- Job: earth a regulator circuit and a suppression capacitor to an alternator's bracket, from within a moulded plastic plate.
- All places are x, y in mm from the shaft axis, in one plane.
- Bracket: a 12 mm post at (-14.3, 46.4) with an M5 screw. The joint must not loosen as plastic creeps.
- Circuit: a 2.5 mm wide copper foot is soldered on top at (-18.8, 29.3), lying at 60° to x; 8 A continuous.
- Capacitor: a 0.8 mm lead is soldered on top from (-52.6, 22.4) to (-51.5, 27.3).
- In the way: another conductor, 8 mm across, at (-37.2, 34.8), and a 3.4 mm mould core at (-28, 48.9). Leave at least 0.8 mm of plastic to both.
- Conductors on either side of the circuit's foot lie at least 2.7 mm from its centre line; keep 1 mm away.
- The melt presses on it during moulding. Salt water reaches the screw.
- Yearly need: 200,000.

To be safe from creep, the screw has to clamp metal on metal. The track therefore ends in a flat eye, 14 mm across with a 6.5 mm hole. It is wider than the 12 mm post, so the plastic can grip its rim while both faces stay bare.

It is blanked from 0.6 mm DC01 steel in one stroke and tinned against salt and for solder. A short arm leads to the circuit's foot. It is 3.2 mm wide there, which keeps at least 1.1 mm to its neighbours. At its narrowest, 3.0 mm, it carries 8 A at 4.4 A/mm².

The capacitor lies on the far side of the other conductor and the core. A leg about 46 mm long goes round the outside of both. It passes the core with about 0.9 mm of plastic and the conductor with 2.9 mm. Such a long leg could swing in the melt, so it has a 1 mm hole near its middle for a locating pin; the eye's hole fixes the other end.

CAD program (CadQuery, mm):

```python
"""Earth track."""

from math import cos, radians, sin
import cadquery as cq

PARTING = 17.5
PIN_NOSE = 1
LEG_PIN = (-38.4, 44.5)
EYELET = (-14.3, 46.4)
EYELET_HOLE = 6.5
BAY_ANGLE = 60
BOARD_AT = (3.1, 30.4)
LINKS = {"return": (1, -8.1), "field": (1, -3.8), "earth": (1, 0.5), "data": (1, 8.1),
         "phase": (-1, -8.1), "plus": (-1, 8.1)}  # the board's end, and the place across it
STRIP = 0.6
TRACK_R = 0.5
EYE_R = 7
TONGUE_W, TONGUE_TIP = 3.2, 11.3  # the end that carries a link, from the board's middle
EARTH_ARM = [(-14.6, 33.3), (-13.4, 40.4), (-17, 41), (-17.4, 34.9)]  # from the tongue
EARTH_LEG = [(-16, 52), (-22.2, 57.8), (-27.5, 54.6), (-31.5, 54), (-34, 49.6), (-45.3, 41.9), (-55, 27.4), (-54.9, 24.1), (-49.9, 23),
             (-48.5, 31), (-42.9, 39.2), (-31.7, 47.2), (-29.8, 51.3), (-23, 52), (-19, 47)]  # to the capacitor


def turn(angle, u, v):
    a = radians(angle)
    return u * cos(a) - v * sin(a), u * sin(a) + v * cos(a)


def level(z):
    return cq.Workplane("XY", origin=(0, 0, z))


def on_tongue(name, x, side=0):
    """A point on the strip that carries a link, x from the board's middle."""
    end, y = LINKS[name]
    return turn(BAY_ANGLE, BOARD_AT[0] + end * x, BOARD_AT[1] + y + side * TONGUE_W / 2)


def tongue(name):
    return [on_tongue(name, TONGUE_TIP, side) for side in (1, -1)]


def make_earth_track():
    # the eye's seam lies under the arm, so that only true corners are rounded
    eye = cq.Workplane(cq.Plane(origin=(*EYELET, PARTING), xDir=(0, -1, 0), normal=(0, 0, 1))).circle(EYE_R).extrude(STRIP)
    arm = level(PARTING).polyline(tongue("earth") + EARTH_ARM).close().extrude(STRIP)
    leg = level(PARTING).polyline(EARTH_LEG).close().extrude(STRIP)
    return (
        eye.union(arm).union(leg)
        .edges("|Z").fillet(TRACK_R)
        .copyWorkplane(level(PARTING))
        .moveTo(*EYELET).circle(EYELET_HOLE / 2)
        .moveTo(*LEG_PIN).circle(PIN_NOSE / 2)
        .cutBlind(STRIP)
    )


result = make_earth_track()
```
